- Sets and holds a pair of taper roller bearings on a robot's elbow axle, and covers them.
- Datum: the outer face of a thin sealing ring, outward positive. This ring lies on the back of the outer bearing's inner ring and is clamped with it.
- Bearing: 25 mm bore. Only the inner ring may be pressed, up to 31 mm diameter.
- Axle: ends at -1.5 mm, with an M8 thread in its middle. A shim of 8 x 14 mm, about 0.5 mm thick, lies on that end and is chosen for the bearings' preload.
- The link round it turns; its bore is 47 mm and its rim is at 4 mm.
- The M8 screw pulls with about 9 kN.
- Scale and oil mist outside, grease inside. Nothing should catch on a sleeve.
- 300 a year.

The cap has to stop on the shim, so that the shim alone decides how far the bearings close. A spigot 1 mm long enters the bearing's bore with 0.04 mm of play and lands on the shim. A 31 mm collar, 1 mm high, presses the inner ring and nothing else.

Beyond the collar the cap widens to 46 mm. In the link's 47 mm bore this leaves a narrow gap of 0.5 mm all round, which keeps scale off without rubbing. It ends at 6 mm, only 2 mm proud of the rim, with a chamfered edge. The screw is countersunk.

Contact with the shim is the hardest-worked spot: 9 kN on 90 mm² is 100 MPa. Aluminium 6061-T6 yields at about 240, so steel isn't needed. The piece is turned and parted from bar, then faced where it bears.

The model, in CadQuery:

```python
"""Axle cap. Its screw draws it onto the shim, and so the cones toward each other."""

import cadquery as cq

CLEARANCE = {3: 3.4, 4: 4.5, 5: 5.5, 6: 6.6, 8: 9, 10: 11, 12: 13.5, 16: 17.5}
SUNK_D = {5: 11.2, 8: 18}
PLAY = 0.04  # off a spigot
B32005 = (25, 47, 15)
AXLE_COLLAR_D = 31

CAP_SPIGOT = 1
AXLE_CAP_T = 6

cap = (
    cq.Workplane("XY", origin=(0, 0, -CAP_SPIGOT))
    .circle((B32005[0] - PLAY) / 2)
    .extrude(CAP_SPIGOT)
    .faces(">Z")
    .workplane()
    .circle(AXLE_COLLAR_D / 2)
    .extrude(1)
    .faces(">Z")
    .workplane()
    .circle((B32005[1] - 1) / 2)
    .extrude(AXLE_CAP_T - 1)
    .faces(">Z")
    .edges()
    .chamfer(1)
    .faces(">Z")
    .workplane()
    .cskHole(CLEARANCE[8], SUNK_D[8], 90)
)

result = cap
```
